Between a coil and the stator iron of a 400 V class servo motor, one of these insulates each side of each coil, to class F (155 °C), and it must also part that coil from its neighbour in the same slot. Measured from the motor's axis and the tooth's centre line, the slot's wall follows the yoke at 36.6, the tooth's flank at 3.6 off the line, and the shoe from 29.6 inward at a 25 degree slope, while the slot's middle lies at 15 degrees; the stack is 50 long, the coil is wound in place after this part is fitted, and 120,000 are used a year.

The coil needs a barrier on every side, but the winder needs the slot open. So the liner is one strip with two free flaps, which are folded over the coil once it is wound.

I use 0.2 slot laminate, a PET film faced with aramid paper on both sides, because plain film falls short of class F. It is cut on a steel-rule die and creased along four lines, so that it holds the slot's shape by itself.

From the outer flap it runs along the yoke, down the tooth, under the shoe and across the slot's mouth to the inner flap. The flaps overlap by 3 mm, between radii of 31.8 and 34.8, which leaves no open seam toward the next coil. At 56 long it stands 3 out of each end of the stack, for creepage round the iron's edge. The bends have 0.5 radius, like the slot's corners.

The model, in CadQuery:

```python
"""Slot liner."""

import math
import cadquery as cq

TEETH = 12
TOOTH_W = 7.2
YOKE_X = 36.6
SHOE_X = 29.6
SHOE_SLOPE = 25
SLOT_R = 0.5
LINER_T, LINER_L = 0.2, 56  # stands 3 out of both ends of the stack, for creepage
LINER_LAP, LINER_PLAY = (31.8, 34.8), 0.02  # between these radii its two flaps overlap, folded over the wound coil


def polar(radius, degrees):
    return radius * math.cos(math.radians(degrees)), radius * math.sin(math.radians(degrees))


def turned(point, degrees):
    (x, y), (cos, sin) = point, polar(1, degrees)
    return x * cos - y * sin, x * sin + y * cos


def liner_path():
    """The corners of the liner's outer face: outer flap, yoke, tooth, shoe and across the slot's mouth, inner flap."""
    half, flank = 180 / TEETH, TOOTH_W / 2
    outer, inner = LINER_PLAY, LINER_T + 2 * LINER_PLAY  # off the middle of the slot
    cos, sin = polar(1, half)
    shoe_leg = (SHOE_X * sin - flank * cos - inner) / math.cos(math.radians(SHOE_SLOPE - half))
    run, rise = polar(shoe_leg, SHOE_SLOPE)
    return [turned((LINER_LAP[0], -outer), half), (YOKE_X, (YOKE_X * sin - outer) / cos), (YOKE_X, flank), (SHOE_X, flank), (SHOE_X - rise, flank + run), turned((LINER_LAP[1], -inner), half)]


def inset(path, distance):
    """The corners of a clockwise path, moved inwards by the distance."""
    points = [cq.Vector(*p) for p in path]
    legs = [(b - a).normalized() for a, b in zip(points, points[1:])]
    first = points[0] + cq.Vector(legs[0].y, -legs[0].x) * distance
    last = points[-1] + cq.Vector(legs[-1].y, -legs[-1].x) * distance
    corners = [
        p + (b - a) * (distance / (a.y * b.x - a.x * b.y))
        for p, a, b in zip(points[1:-1], legs, legs[1:])
    ]
    return [(p.x, p.y) for p in [first, *corners, last]]


outer_face = liner_path()
inner_face = inset(outer_face, LINER_T)

liner = (
    cq.Workplane("XY")
    .polyline(outer_face + inner_face[::-1])
    .close()
    .extrude(LINER_L / 2, both=True)
)

# round the bends, inner face first
for face, radius in ((inner_face, SLOT_R - LINER_T), (outer_face, SLOT_R)):
    for x, y in face[1:-1]:
        liner = liner.edges("|Z").edges(cq.selectors.NearestToPointSelector((x, y, 0))).fillet(radius)

result = liner
```
